- Eight of these sit round the rim of a passive wheel, 45° apart, and let it move along its own axle's direction.
- The wheel's rolling circle is 48 mm in diameter; its hub is 44 mm.
- Each turns on a hardened steel pin, 2 mm in diameter, set tangentially at a radius of 19 mm.
- Pocket in the hub: 10.6 mm long between flat cheeks, with rounded inner corners, and 5.4 mm of room round the pin's axis.
- One roller may carry the whole robot, 22 N, on a hard laboratory floor.
- It must run quietly and without oil, since the robot listens for sound.
- 16 a year.

The rolling circle fixes the outline: a barrel 10 mm in diameter at its middle, with a crown of 24 mm radius, so that its surface follows the wheel's circle. A plain cylinder would touch at its ends first and make turns rougher.

Acetal slides on hardened steel without oil. At 22 N the pin's pressure is 22 / (2 × 10) = 1.1 MPa, which is light for it. Turning from rod suits 16 pieces and leaves no seam on the tread.

The length is 10 mm, which leaves 0.3 mm at each cheek. The 2.1 mm bore has 0.1 mm of play on the pin. Both outer edges are rounded by 1 mm, so the roller clears the pocket's corners. They don't make the change from one roller to the next gentle: halfway between two rollers the wheel sinks by 24 − (22.65 cos 22.5° + 4 sin 22.5° + 1) = 0.54 mm, and on a hard floor it knocks eight times a turn. A single row therefore does not run quietly. Before it is made, the wheel needs a second row of eight of these rollers beside the first, turned by 22.5°, which brings the step below 0.01 mm and takes 32 rollers a year.

The part in build123d (millimetres):

```python
"""Roller. A barrel whose crown lies on the front wheel's circle."""

import math
from build123d import *

OMNI_D = 48
ROLLER_D = 10
ROLLER_L = 10
ROLLER_EDGE = 1
ROLLER_R = (OMNI_D - ROLLER_D) / 2
ROLLER_BORE = 2.1

end = math.sqrt((OMNI_D / 2) ** 2 - (ROLLER_L / 2) ** 2) - ROLLER_R
with BuildPart() as roller:
    with BuildSketch(Plane.XZ) as outline:
        with BuildLine():
            ThreePointArc((end, -ROLLER_L / 2), (ROLLER_D / 2, 0), (end, ROLLER_L / 2))
            Polyline((end, ROLLER_L / 2), (ROLLER_BORE / 2, ROLLER_L / 2), (ROLLER_BORE / 2, -ROLLER_L / 2), (end, -ROLLER_L / 2))
        make_face()
        fillet(outline.vertices().group_by(Axis.X)[-1], ROLLER_EDGE)
    revolve(axis=Axis.Z)

result = roller.part
```
